This contact brings one motor phase through the floor of a plastic socket. Each motor has three, so we need 180,000 a year.

Measure from the floor's underside. The floor is 1.6 mm thick and is moulded round the contact. Above it the cable's plug takes a round pin of 1.2 mm, 4.8 long. Below it a 0.5 mm² lead is soldered to a tail 1.8 long, which is later buried in epoxy.

Current is 1.3 A continuous and 4.6 A peak at 200 V. Neighbouring contacts are 3.5 mm apart. The contact must not shift when the plug is pushed on or pulled off, and it must mate reliably after long storage.

The plug fixes the diameter, so the first question is whether 1.2 mm carries the current. Its area is 1.13 mm², which gives 4.1 A/mm² at the 4.6 A peak and 1.15 A/mm² at rated load. Brass is good enough, it forms cold and it takes solder.

Apart from the tip, the only feature that is not plain wire is what holds the pin in the plastic. A collar 1.8 mm across and 0.5 mm thick sits in the middle of the floor, with 0.55 mm of plastic above and below it, so it resists both push and pull. It leaves 1.7 mm between neighbouring collars.

A collar on 1.2 mm wire is a cold-heading job: no chips, and fast enough for 180,000 a year. The tip tapers to 0.6 mm over its last 0.4 mm to lead into the plug. Gold plating over a layer of nickel keeps the contact surface clean in storage; without the nickel, zinc from the brass would work through the gold and tarnish it. The pin is 8.2 mm long overall.

The part in CadQuery (millimetres):

```python
"""Power pin."""

import cadquery as cq

PIN_FLOOR, PIN_COLLAR, PIN_TAIL = 1.6, 0.5, 1.8  # the pins are moulded in
POWER_PIN_D = 1.2
POWER_PIN_H = 4.8


def pin_profile(d, tip_d, height):
    """(diameter, height) from the solder tail to the tip; the collar lies in the middle of the socket's floor, which begins at z = 0."""
    collar, top = d + 0.6, PIN_FLOOR + height
    under, over = (PIN_FLOOR - PIN_COLLAR) / 2, (PIN_FLOOR + PIN_COLLAR) / 2
    neck = [(d, PIN_FLOOR + 0.2), (tip_d, PIN_FLOOR + 0.5)] if tip_d < d else []
    return [(0, -PIN_TAIL), (d, -PIN_TAIL), (d, under), (collar, under), (collar, over), (d, over), *neck, (tip_d, top - 0.4), (tip_d / 2, top), (0, top)]


profile = pin_profile(POWER_PIN_D, POWER_PIN_D, POWER_PIN_H)

result = (
    cq.Workplane("XZ")
    .polyline([(d / 2, z) for d, z in profile])
    .close()
    .revolve(360, (0, 0, 0), (0, 1, 0))
)
```
